- Front wall of a delivery robot's electronics tub. It also holds up the chassis top beyond the tub.
- Datum: y from the centreline, z above ground, mm.
- Tub: side plates' outer faces at y ±142, floor's underside at z 355, top plate's underside at z 468.
- Below and outside, a steered tyre sweeps an arc of radius 170 about y ±250, z 212.
- Scanner bracket, 0.8 kg load: M5 screws at y 248 and 288, z 444.
- Camera bracket, 0.4 kg load: M5 at y ±20, z 421.
- Nose stay: M5 at y ±80, z 372 and 395.
- Cable glands M12 x 1.5 at (±62, 416) and (±88, 442).
- A suspension stop pushes the top plate up with 800 N at y ±231, close behind this wall.
- Outdoors, splashed. 50 a year.

The wall must close the tub, reach out under the top plate and stay above a moving tyre. I cut it from 6 mm 5052 sheet, which welds well, and tap it while it is flat.

It is 296 wide at the floor. Its edges slope out from there to wings that reach y ±302 and are 58 deep. The lower corners stay about 6 mm off the tyre's arc.

The stop's 800 N acts 89 mm outside the side plate. Even if the wall were only 58 deep all the way in, 71 N m on 6 x 58 would give 21 MPa.

The thickness also gives M5 screws seven turns and the glands four, so no nuts are needed inside the tub. The left wing takes the scanner bracket's two threads near its mid-height. The camera's, the stay's and the glands' threads lie in the middle part.

The part in OpenSCAD (millimetres):

```openscad
// Front plate.

$fn = 96;

TUB_Y = 136;
TUB_Z = 355;
SIDE_T = 6;
CROSS_T = 6;
WING_Y = 302;
WING_Z = 410;
END_Y = 62;  // cable glands: the lower two for scanner and camera, the upper two for thin leads
END_Z = 416;
THIN_Y = 88;
THIN_Z = 442;
END_HOLES = [for (p = [[END_Y, END_Z], [THIN_Y, THIN_Z]], s = [-1, 1]) [s * p[0], p[1]]];
BRACKET_T = 3;
BRACKET_HOLES = 20;
BRACKET_UP = 32;
BAND_TOP = 468;
STAY_SCREWS = [for (y = [-80, 80], z = [372, 395]) [y, z]];
SCANNER_AT = [445, 268];
SCANNER_Z = 415;
CAMERA_Z = 392;
CORNER_R = 2;
eps = 0.01;

module holes(points, d, depth) {
    for (p = points)
        translate([p[0], p[1], -eps])
            cylinder(d = d, h = depth + 2 * eps);
}

// Rounds outer and inner corners alike.
module rounded(r) {
    offset(r = -r) offset(r = 2 * r) offset(delta = -r) children();
}

// An outline from its right half.
function both_sides(half) =
    concat(half, [for (i = [len(half) - 1 : -1 : 0]) [-half[i][0], half[i][1]]]);

function moved(points, at) = [for (p = points) p + at];

function pair(reach) = [[-reach, 0], [reach, 0]];

// Flat: x is the vehicle's y, y is the height.
module cross_plate(points, d, shelves) {
    difference() {
        linear_extrude(CROSS_T)
            rounded(CORNER_R)
                polygon(both_sides([
                    [TUB_Y + SIDE_T + 6, TUB_Z],
                    [WING_Y - 80, WING_Z],
                    [WING_Y, WING_Z],
                    [WING_Y, BAND_TOP]
                ]));
        for (s = shelves)
            holes(moved(pair(BRACKET_HOLES), [s[0], s[1] + BRACKET_UP - BRACKET_T]), 5, CROSS_T);
        holes(END_HOLES, 12, CROSS_T);  // M12 x 1.5
        holes(points, d, CROSS_T);
    }
}

cross_plate(STAY_SCREWS, 5, [[SCANNER_AT[1], SCANNER_Z], [0, CAMERA_Z]]);
```
